A 2U rack unit needs a removable lid that also holds down a safety switch's plunger. Take the case's centreline and rear panel face as datum, x to the right seen from behind. The lid rests on side walls whose outer faces are 422 mm apart, with M3 nuts at x = ±197, 30 and 290 mm forward, and on the rear panel's nuts at x = -150, -8.2 and 150, 9.5 mm forward. The front panel's inner face is at 550 mm; handle screws pass through it at x = ±220.5, 2.95 mm below the resting plane. A ledge on that face, 260 mm long and centred, carries the lid's front edge at the resting plane. The next unit in the rack starts 1.6 mm above that plane, and the posts are 450 mm apart. Outside the rear panel, two fan guards centred at x = -82.7 and 66.3 have feet 81 mm across that reach to 2.4 mm below the plane. Make 300 a year.

With 1.6 mm of height to spend, the lid is 1.2 mm 5052 aluminium, punched, bent and conversion coated. The coat conducts, so the lid is earthed through its seats.

Lips 7 mm deep stiffen the edges and overlap the side walls with 0.3 mm play on each side. The rear lip is in three lengths, with 84 mm gaps that clear the guards' 81 mm feet.

Seven M3 screws must sit flush. A 100 degree seat 5.6 mm across over a 3.5 mm hole is 0.88 mm deep and leaves 0.32 mm of straight edge in this sheet.

At the front corners the side lips turn outward into tabs that reach x = ±224.5, inside the posts. The handle screws clamp these tabs to the front panel, so the front edge needs no screws of its own on top.

CAD program (build123d, mm):

```python
"""Top cover. Its outer face is z = 0, 1.2 mm above the resting plane; drawn lips up, then mirrored to lips down."""

from build123d import *

UP = (0, 0, 1)
DOWN = (0, 0, -1)
REAR = (0, -1, 0)
FRONT = (0, 1, 0)
HANDS = (-1, 1)
M3_CLEAR = 3.4
FLUSH_SEAT, FLUSH_HOLE, FLUSH_ANGLE = 5.6, 3.5, 100  # M3 flat heads for thin sheet
WIDTH, DEPTH, HEIGHT = 425, 550, 88.1
MID = HEIGHT / 2
COVER_T = 1.2
COVER_PLAY, LIP, RELIEF = 0.3, 7, 1.5
EAR_X = 224.5
RAIL_X = 197
COVER_SCREW_Y = (30, 290)
COVER_HOLES = [(s * RAIL_X, y) for s in HANDS for y in COVER_SCREW_Y]
HANDLE_X = 220.5
HANDLE_BAR = 6.6
FINGER_R = 11.8
HANDLE_R = FINGER_R + HANDLE_BAR
HANDLE_WEB = 6
HANDLE_Z = (MID - 39.9, HEIGHT - HANDLE_R - FINGER_R - HANDLE_WEB / 2, MID + 39.9)
FAN_X = (-82.7, 66.3)
LIP_GAP = 84
TAB_X = (-150, sum(FAN_X) / 2, 150)
TAB_SCREW_Y = 9.5
TAB_HOLES = [(x, TAB_SCREW_Y) for x in TAB_X]


def at(x, y, z, way=UP):
    return Plane((x, y, z), x_dir=(0, 1, 0) if way[0] else (1, 0, 0), z_dir=way).location


def block(x, y, z):
    """A box between the given limits."""
    return Solid.make_box(x[1] - x[0], y[1] - y[0], z[1] - z[0], Plane((x[0], y[0], z[0])))


def flange(corner, out, rise, width, leg, t):
    """A flange bent through 90 degrees; corner is the middle of its sharp outside edge."""
    with BuildPart() as bent:
        with BuildSketch(Plane(corner, x_dir=out, z_dir=Vector(out).cross(Vector(rise)))):
            with BuildLine():
                RadiusArc((-2 * t, 0), (0, 2 * t), -2 * t)
                Polyline((0, 2 * t), (0, leg), (-t, leg), (-t, 2 * t))
                RadiusArc((-t, 2 * t), (-2 * t, t), t)
                Line((-2 * t, t), (-2 * t, 0))
            make_face()
        extrude(amount=width / 2, both=True)
    return bent.part


way = DOWN

t, half = COVER_T, WIDTH / 2
rear, flat, front = -COVER_PLAY - t, half - 2.5 * t, DEPTH - 2.5 * t
ends = [-flat, *[x + s * LIP_GAP / 2 for x in FAN_X for s in HANDS], flat]
with BuildPart() as shell:
    add(block((0, flat), (RELIEF, DEPTH - COVER_PLAY), (0, t)))
    add(block((flat, half - 2 * t), (RELIEF, front), (0, t)))
    add(flange((half, (RELIEF + front) / 2, 0), (1, 0, 0), UP, front - RELIEF, LIP, t))
    add(block((half - t, half), (front, DEPTH - 2 * t), (2 * t, LIP)))
    add(flange((half - t, DEPTH, t + LIP / 2), FRONT, (1, 0, 0), LIP - 2 * t, EAR_X - half + t, t))
    add(block((half + 4, EAR_X), (DEPTH - t, DEPTH), (0, LIP)))
    with Locations(at(HANDLE_X, DEPTH, HANDLE_Z[0], FRONT)):
        Hole(M3_CLEAR / 2, t)
    mirror(about=Plane.YZ)
    for a, b in zip(ends[::2], ends[1::2]):
        add(block((a, b), (rear + 2 * t, RELIEF), (0, t)))
        add(flange(((a + b) / 2, rear, 0), REAR, UP, b - a, LIP, t))
    for x in ((-half, -flat), (flat, half)):
        add(block(x, (rear, rear + t), (2 * t, LIP)))
    with Locations([at(*p, 0, DOWN) for p in COVER_HOLES + TAB_HOLES]):
        CounterSinkHole(FLUSH_HOLE / 2, FLUSH_SEAT / 2, t, FLUSH_ANGLE)

result = shell.part if way == UP else mirror(shell.part, Plane.XY)
```
